Between the rear of a small motor and the flat web of its sheet-metal strap there is a 1.4 mm gap, which varies with the motor's length by a few tenths of a millimetre. Something must fill it and keep the motor's 1.6 mm deep pilot seated in the robot's upright. Measured from the motor's axis, a boss 8.5 mm across (with an 8.7 hole in the web) fills the middle, lugs start 7 above and below, and the web is flat for 11 to each side; 150 are needed a year for indoor use.

A rigid shim would be loose on a short motor and strain the strap on a long one. Foam follows the difference. A 2 mm sheet squeezed to 1.4 is compressed by 30 per cent, so 0.3 mm either way still leaves it at 15 to 45 per cent.

The foam is needed to keep the pilot in its seat. Were it crushed flat, a motor of nominal length could move back 1.4 mm, which leaves 0.2 of the 1.6 mm pilot in the upright. One that is 0.3 short could move 1.7, and its pilot would come out by 0.1. So the strap is never fitted without its cushion, and a cushion that no longer fills the gap is replaced.

The outline fills the free part of the web. At 21 × 13 it stays inside the flat between the bends and 0.5 clear of each lug. The 8.7 hole matches the strap's, so the boss passes through both. Corners are rounded to R2.

It is laser-cut from self-adhesive sheet and stuck to the strap, so the fitter handles one piece when the motor is changed.

CAD program (CadQuery, mm):

```python
"""Motor cushion. Stuck inside the strap; squeezed by 30 per cent, it takes up the motor's length."""

import cadquery as cq

CAP_BOSS_D = 8.5
STRAP_PLAY = 0.2
CUSHION_L = 21
CUSHION_H = 13
FLANGE_CORNER = 2
PAD_T = 2
STRAP_BOSS_HOLE = CAP_BOSS_D + STRAP_PLAY

result = (
    cq.Workplane("XY")
    .box(CUSHION_L, CUSHION_H, PAD_T, centered=(True, True, False))
    .edges("|Z")
    .fillet(FLANGE_CORNER)
    .faces(">Z")
    .workplane(origin=(0, 0, PAD_T))
    .hole(STRAP_BOSS_HOLE)
)
```
